The base carries a twin mug press and closes its clamping forces. Datum: its centre, x right, y back; everything is mirrored left and right.

- Feet: M6 at (128, ±155).
- Toggle riser: M5 at x 61 and 105, y 116 and 144.
- Jaws: M5 screws from below at (129.6, -127.2), (87.7, -163), (31.1, -140.1), whose toothed washers earth the jaws through the base; an 8 mm pin head projects 2 mm down at (21.2, -112.9).
- Mug stop: clinch nut, 10.5 mm hole, (77, -108).
- Control box, y 29 to 175: 3.5 mm screws from below at (143, 45), (143, 125), (45, 167), (75, 37). It needs air from below.
- Heater lead with 19 mm plug: down at (126, -28), in a hole centred on (126, -32); up at (97.7, -139.9). Clamp: M3 at (119.3, -115.7), (123, -101.2), (90.2, -108.4), (93.9, -93.8).
- Earth: M4 at (0, 97).

Each station pushes jaws and riser apart with 1,000 N, 59 mm above the base's top. Limit 5.5 kg; 1,000 yearly.

The plate is mainly a bending member. Both stations together put 2 × 1,000 × 62 mm on it, measured to its mid-plane. In 6 mm S235 the weakest section, across the air slots, sees 124,000/(241.5 × 6²/6) = 86 MPa. An 8 mm plate would be stiffer but weighs 6.3 kg, over the limit; this one weighs about 4.7 kg.

It is 300 × 350 mm, laser-cut, then drilled and tapped, and powder coated with the threads and earth points masked. Six millimetres is enough to tap directly for the feet, riser and lead clamps, so those need no loose nuts.

Nine slots of 42 × 6.5 mm let air into the control box. They run front to back, along the pull, so that they take the least width from the section. The lead's holes are 20 and 24 mm, so the 19 mm plug passes through both. An 8.5 mm hole clears each hinge pin's head. The front corners have a 20 mm radius.

The part in CadQuery (millimetres):

```python
"""Base."""

from math import atan2, cos, radians, sin
import cadquery as cq

SIDES = (-1, 1)  # left and right station
CLEAR = {3: 3.4, 4: 4.5, 5: 5.5, 6: 6.6}  # clearance holes by thread
BASE_W, BASE_D, BASE_T, BASE_R = 300, 350, 6, 20
FOOT_X = 128
FOOT_Y = 155
LEAD_X, LEAD_Y, LEAD_HOLE = 126, -32, 20
OPENING_D, OPENING_R, OPENING_A = 24, 38, -62  # under each heater for its lead, and clear of the foot
VENTS, VENT_PITCH, VENT_W, VENT_L, VENT_Y = 9, 13, 6.5, 42, 68  # cooling air for the controllers
CONDUIT_Y = LEAD_Y + 4
CHANNEL_HOLES = [(s * 15, y) for s in SIDES for y in (-29, -14)]
JAW_X, JAW_Y, JAW_TURN = 77, -108, 5
JAW_IN = 51
JAW_OUT = 61
JAW_MID = (JAW_IN + JAW_OUT) / 2
JAW_SCREWS = (25, 84, 150)
HINGE_HEAD = 8
STOP_NUT_HOLE = 10.5
BOX_FRONT = 29
TOGGLE_X = 83
EDGE_X = 143
TOP_SCREW_Y = 169
BODY_SCREWS = [(s * x, y) for s in SIDES for x, y in ((EDGE_X, 45), (EDGE_X, 125), (45, TOP_SCREW_Y - 2))]
COVER_SCREWS = [(s * 75, BOX_FRONT + 8) for s in SIDES]
BASE_EARTH = (0, 97)
RISER_Y = 130
BOLT_D, BOLTS = 5, [(s * 22, t * 14) for s in SIDES for t in SIDES]
RISER_SCREWS = [(s * TOGGLE_X + x, RISER_Y + y) for s in SIDES for x, y in BOLTS]  # through toggles and riser into the base


def on_deck(side, r, angle):
    a = radians(JAW_TURN + angle)
    return side * (JAW_X + r * cos(a)), JAW_Y + r * sin(a)


OPENING_X, OPENING_Y = on_deck(1, OPENING_R, OPENING_A)
RUN_X, RUN_Y = OPENING_X - LEAD_X, OPENING_Y - CONDUIT_Y  # the lead's way under the base


def on_channel(side, x, y):
    """A point of the channel, from the middle of the lead's run."""
    a = atan2(RUN_X, -RUN_Y)
    return (
        side * (LEAD_X + RUN_X / 2 + x * cos(a) - y * sin(a)),
        CONDUIT_Y + RUN_Y / 2 + x * sin(a) + y * cos(a),
    )


base = (
    cq.Workplane("XY")
    .box(BASE_W, BASE_D, BASE_T, centered=(True, True, False))
    .edges("|Z and <Y").fillet(BASE_R)
    .edges("|Z and >Y").fillet(2)
)

# leads
base = (
    base.faces(">Z").workplane(origin=(0, 0, 0))
    .pushPoints([(s * LEAD_X, LEAD_Y) for s in SIDES]).hole(LEAD_HOLE)
    .pushPoints([on_deck(s, OPENING_R, OPENING_A) for s in SIDES]).hole(OPENING_D)
)

# tapped holes
base = (
    base.faces(">Z").workplane(origin=(0, 0, 0))
    .pushPoints([(s * FOOT_X, t * FOOT_Y) for s in SIDES for t in SIDES]).hole(6)
    .pushPoints(RISER_SCREWS).hole(BOLT_D)
    .pushPoints([BASE_EARTH]).hole(4)
    .pushPoints([on_channel(s, x, y) for s in SIDES for x, y in CHANNEL_HOLES]).hole(3)
)

# clearance holes, and the press-fit holes for the clinch nuts
base = (
    base.faces(">Z").workplane(origin=(0, 0, 0))
    .pushPoints(BODY_SCREWS + COVER_SCREWS).hole(CLEAR[4])
    .pushPoints([(s * JAW_X, JAW_Y) for s in SIDES]).hole(STOP_NUT_HOLE)
    .pushPoints([on_deck(s, JAW_MID, 180) for s in SIDES]).hole(HINGE_HEAD + 0.5)
    .pushPoints([on_deck(s, JAW_MID, -a) for s in SIDES for a in JAW_SCREWS]).hole(CLEAR[5])
)

# vents
base = (
    base.faces(">Z").workplane(origin=(0, 0, 0))
    .center(0, VENT_Y)
    .rarray(VENT_PITCH, 1, VENTS, 1)
    .slot2D(VENT_L, VENT_W, 90)
    .cutThruAll()
)

result = base
```
